A court robot's battery is changed from the rear by club staff, without tools. This part seats the pack. Datum: the middle of the pack's footprint, on top of the standoffs; y forward, sizes in mm.

- Pack: 5.2 kg, 116 wide, 150 long, 172 high. It stands on two runners 6 high and 20 wide, centred at x = ±20, and slides in from the rear.
- Four M4 standoffs at (±40, -55) and (±40, 45), screwed from above.
- A 25 wide strap on the centre line runs round pack and tray from front to rear.
- Braking at 8 m/s² pushes the pack forward.
- Posts leave 134 across; a computer stands 85 ahead of the datum.
- 40 a year.

Sliding in from the rear means a floor, two sides and a front stop, with nothing behind. That is a sheet part: 2 mm 5052-H32, cut by laser and bent three times.

The sides are 45 mm high and 121 mm apart inside, which gives the pack 2.5 mm of play each way. Outside, 125 mm passes between the posts.

At the front the strap needs a way through. The stop is therefore two tabs, each 34 mm wide and 30 mm high, with 32 mm between them. In braking they take 5.2 x 8 = 42 N. Even if it all acts at their top, 42 x 28 = 1,180 N mm on 68 x 2²/6 = 45 mm³ makes 26 MPa.

Button heads on the four screws stand 2.2 mm high. They lie beside the runners and under the pack, so it slides over them freely.

The part in OpenSCAD (millimetres):

```openscad
// Battery tray.

$fn = 96;

BATTERY = [116, 150, 172];
TRAY_T = 2;
TRAY_WALL = 45;
TRAY_HOLES = [for (x = [-40, 40], y = [-55, 45]) [x, y]];
TRAY_LIP = 30;
LIP_TABS = [16, 50];  // the pack seats on two tabs, one on each side of the strap
CLEAR_M4 = 4.5;
TRAY_W = BATTERY[0] + 2 * TRAY_T + 5;
front = BATTERY[1] / 2;
eps = 0.01;

// Rectangle with its rounded lower right corner at the origin
module corner(w, h, r) {
    hull() {
        translate([-r, r]) circle(r);
        translate([-w, 0]) square([w - r, h]);
        translate([-w, r]) square([w, h - r]);
    }
}

// Sheet bent up at the right end of its foot
module bend(foot, rise) {
    difference() {
        corner(foot, rise, 2 * TRAY_T);
        translate([-TRAY_T, TRAY_T]) corner(foot, rise, TRAY_T);
    }
}

module section() {
    // the two feet overlap in the middle of the floor
    for (side = [0, 1])
        mirror([side, 0])
            translate([TRAY_W / 2, 0])
                bend(TRAY_W / 2 + TRAY_T, TRAY_WALL);
}

module drill(places, d, depth) {
    for (p = places)
        translate([p[0], p[1], -eps])
            cylinder(d = d, h = depth + 2 * eps);
}

difference() {
    union() {
        translate([0, front - TRAY_T, 0])
            rotate([90, 0, 0])
                linear_extrude(BATTERY[1] - TRAY_T)
                    section();

        for (x = [-LIP_TABS[1], LIP_TABS[0]])
            translate([x, front + TRAY_T, 0])
                rotate([90, 0, 90])
                    linear_extrude(LIP_TABS[1] - LIP_TABS[0])
                        bend(4 * TRAY_T, TRAY_LIP);
    }
    drill(TRAY_HOLES, CLEAR_M4, TRAY_T);
}
```
